Design the bright ring that frames the face of a pet camera. It should look like the toothed metal ring of a real camera lens, and it also houses the small lens and the microphone. Datum: middle of the head's flat front; x right, heights forward, in mm.

- Flat front of the head: 56.4 across, wall 2 thick
- Four slots in it, 4.4 by 1.8, at radius 25.5 and at 45°, 135°, 225° and 315°; inside each, toward the centre, a ledge faces backward 8.5 behind the front
- Face disc inside the ring: 49.2 across
- Small lens: trim ring 11.3 outside, at (12.5, 0)
- Microphone in a soft boot, 6.3 across when free, at (22, 0), reaching 1.4 forward; it must hear the room
- A claw or fingernail must not pull the part off
- Yearly quantity: 30,000

A metal look on a shape with hooks, pockets and teeth points to ABS, moulded and chrome plated. A turned ring could not include the tab.

The ring is 56 mm outside and 49.4 mm inside, and stands 2.4 mm high. Its sides taper to the front and carry flutes of 1.35 mm at a pitch of 80. Six are left out on the right, where the tab joins.

The tab, 13.3 mm wide, runs in from the right and ends round the small lens, with a bore that gives its trim ring 0.08 mm of play once it is plated. A layer of about 0.03 mm takes 0.06 mm of the bore, so it is moulded at 11.44 mm; at 11.38 mm only 0.02 mm of play would be left. Behind the tab a 6 mm pocket squeezes the microphone's boot. A skin of 1 mm covers it, with a 1 mm sound hole.

Four hooks, 4 mm wide and 1 mm thick, pass through the slots and catch the ledges with square barbs, so a pull does not open them. The barbs reach 0.5 mm past the slots' inner edges, so the hooks bend 0.5 mm over 8.7 mm of length: 1.5 × 1 × 0.5 / 8.7² = 1.0 % strain. Plain ABS bears that once; with the plating on, it is to be tested.

The part in CadQuery (millimetres):

```python
"""Bezel. Heights run forward from the centre of the ball-shaped head, so its flat front, the brief's datum, is at z = 25."""

import math
import cadquery as cq

DRAFT = 0.6
LEAN = math.tan(math.radians(DRAFT))
FACE = 25
WIDE_X = 12.5
PINHOLE_X = 21.5
PINHOLE_D = 1
BEZEL_R, BEZEL_FRONT_R, BEZEL_IN, BEZEL_TOP, TAB_W = 28, 26.8, 24.7, 27.4, 13.3
BEZEL_TEETH, BEZEL_GAP, FLUTE_D = 80, 6, 1.35  # the pitch of 80, with six flutes left out at the tab
HOOK_W, HOOK_T, HOOK_Z, BARB, HOOK_PLAY, HOOK_ANGLES = 4, 1, 16.5, 0.6, 0.2, (45, 135, 225, 315)
WIDE_TRIM = (11.3, 9.7, 3.2)
PLATING = 0.03  # the layer on each face, for which the trim ring's bore is moulded larger
MIC_X = 22
BOOT_D = 6
MIC_FRONT = BEZEL_TOP - 1


def bore(x, y, root, tip, d):
    """A short hole or seat without draft."""
    return cq.Workplane("XY", origin=(x, y, root)).circle(d / 2).extrude(tip - root)


def rib(x, y, root, tip, length, width):
    """A drafted rib or slot along z, length by width at its root."""
    less = 2 * abs(tip - root) * LEAN
    return (
        cq.Workplane("XY", origin=(x, y, root))
        .rect(length, width)
        .workplane(offset=tip - root)
        .rect(length - less, width - less)
        .loft(ruled=True)
    )


def tab_outline():
    """The bezel's tab, from round the wide lens out to the right."""
    return (
        cq.Workplane("XY", origin=(0, 0, FACE))
        .moveTo(BEZEL_R, -TAB_W / 2)
        .lineTo(WIDE_X, -TAB_W / 2)
        .threePointArc((WIDE_X - TAB_W / 2, 0), (WIDE_X, TAB_W / 2))
        .lineTo(BEZEL_R, TAB_W / 2)
        .close()
    )


def hook(r, root, catch, barb, width=HOOK_W):
    """A snap hook that hangs down from root, with its square barb on the face x = r; barb is negative if it points to the axis."""
    way, lead, t = math.copysign(1, barb), catch - 1.7, HOOK_T
    side = [
        (r - way * (root - catch) * LEAN, root),
        (r, catch),
        (r + barb, catch),
        (r + barb, catch - 0.65),
        (r - barb / 5, lead),
        (r - way * t, lead),
        (r - way * (t + (root - lead) * LEAN), root),
    ]
    return (
        cq.Workplane("XZ")
        .polyline(side)
        .close()
        .extrude(width, both=True)
        .intersect(rib(r, 0, root, lead, 4 * t, width))
    )


bezel = (
    cq.Workplane("XZ")
    .polyline([(0, FACE), (BEZEL_R, FACE), (BEZEL_FRONT_R, BEZEL_TOP), (0, BEZEL_TOP)])
    .close()
    .revolve(360, (0, 0, 0), (0, 1, 0))
)

opening = (
    bore(0, 0, FACE, BEZEL_TOP, 2 * BEZEL_IN)
    .cut(tab_outline().extrude(BEZEL_TOP - FACE))
    .edges("|Z")
    .edges(">X")
    .fillet(0.4)
)
bezel = bezel.cut(opening)
rim = bezel.faces(">Z").val().innerWires()[0]
bezel = bezel.newObject(rim.Edges()).chamfer(0.3)

slant = cq.Vector(BEZEL_FRONT_R - BEZEL_R, 0, BEZEL_TOP - FACE)
flute = cq.Solid.makeCylinder(
    FLUTE_D / 2, 3 * slant.Length, cq.Vector(BEZEL_R + 0.03, 0, FACE) - slant, slant
)
flutes = [
    flute.rotate(cq.Vector(0, 0, 0), cq.Vector(0, 0, 1), (k + 0.5) * 360 / BEZEL_TEETH)
    for k in range(BEZEL_GAP // 2, BEZEL_TEETH - BEZEL_GAP // 2)
]
bezel = bezel.cut(cq.Compound.makeCompound(flutes))

bezel = (
    bezel.cut(bore(WIDE_X, 0, FACE, BEZEL_TOP, WIDE_TRIM[0] + 0.08 + 2 * PLATING))
    .cut(bore(MIC_X, 0, FACE, MIC_FRONT, BOOT_D))
    .cut(bore(PINHOLE_X, 0, MIC_FRONT, BEZEL_TOP, PINHOLE_D))
)

snap = hook(BEZEL_IN, FACE, HOOK_Z - HOOK_PLAY, -BARB)
for a in HOOK_ANGLES:
    bezel = bezel.union(snap.rotate((0, 0, 0), (0, 0, 1), a))

result = bezel
```
